- Floor of a cell culture chamber at 37 °C and about 95 % humidity. Turned over, the part must also serve as the roof, so 6,000 a year are needed.
- Datum: x from the middle, y back from the cabinet's front face, z up from the floor's inner face.
- Side walls: inner faces at x ±321.5, lower edges at z 25.
- Back wall: its rim meets this part at y 508, with corners of 20 mm radius.
- Front edge at y 5. A gasket grips it and stands 2 mm proud inside, back to y 11.
- A water pan, 280 mm wide over its rim, stands on the floor behind y 147 and is drawn out forward over the gasket.
- A foil heater, 580 × 350 mm, is stuck outside from y 95 to 445, and a heating strip from y 13 to 39.
- Load: 3 L of water, 30 N, the pan and the front of a cover over it.
- Joints gas-tight. Wiped with 70 % ethanol; no corner may hold dirt.

Cleaning sets the form. The side edges turn up with a 20 mm radius and end 25 mm above the floor, so the seams to the side walls lie out of the corners, where a cloth reaches them and no water stands.

I press the part from 0.8 mm stainless steel 304, which bears moisture and ethanol, then polish it and weld it into the chamber. At 6,000 a year, one die for floor and roof is worthwhile.

A ridge 4 mm high crosses the floor from y 48 to 72. When the pan is drawn forward, its front climbs the ridge and so clears the gasket, which stands only 2 mm proud. The ridge is 360 mm long, wider than the pan. In the roof it hangs down and stops drops in the middle from creeping forward to the door.

The ridge ends 23 mm ahead of the heater, and the flat floor is 603 mm wide, so the 580 mm foil lies flat.

CAD program (CadQuery, mm):

```python
"""Chamber floor."""

from math import cos, radians, tan
import cadquery as cq

S = 0.8
CH_W = 643
CH_D = 523
CH_H = 700
CH_R = 20
CH_Y = 5
BACK_RIM = 20
WALL_H = 650
WALL_D = CH_D - BACK_RIM
RIDGE_Y, RIDGE_H = 60, 4


def boss(length, height, depth, lean, r, off):
    """A ramped boss, centred on the origin; its faces lean from the pull by the angle lean, and lie off inside the wall's face."""
    lean = radians(lean)
    top = depth - off

    def profile(size):
        half = size / 2 - off / cos(lean)
        low, high = half + 2 * tan(lean), half - top * tan(lean)
        return [(-low, -2), (low, -2), (high, top), (-high, top)]

    across = cq.Workplane("XZ").polyline(profile(length)).close().extrude(height, both=True)
    along = cq.Workplane("YZ").polyline(profile(height)).close().extrude(length, both=True)
    return across.intersect(along).faces(">Z").edges().fillet(r - off)


def floor_form(off):
    """The room over the floor, off outside its face. The ridge lifts the pan over the gasket; in the roof it stops drips."""
    return (
        cq.Workplane("XZ", origin=(0, CH_Y + WALL_D, 50))
        .rect(CH_W + 2 * off, 100 + 2 * off)
        .extrude(WALL_D)
        .edges("|Y")
        .fillet(CH_R + off)
        .cut(boss(360, 24, RIDGE_H, 65, 6, off).translate((0, RIDGE_Y, 0)))
    )


above = (
    cq.Workplane("XY", origin=(0, 0, (CH_H - WALL_H) / 2))
    .rect(2 * CH_W, 3 * CH_D)
    .extrude(CH_H)
)

result = floor_form(S).cut(floor_form(0)).cut(above)
```
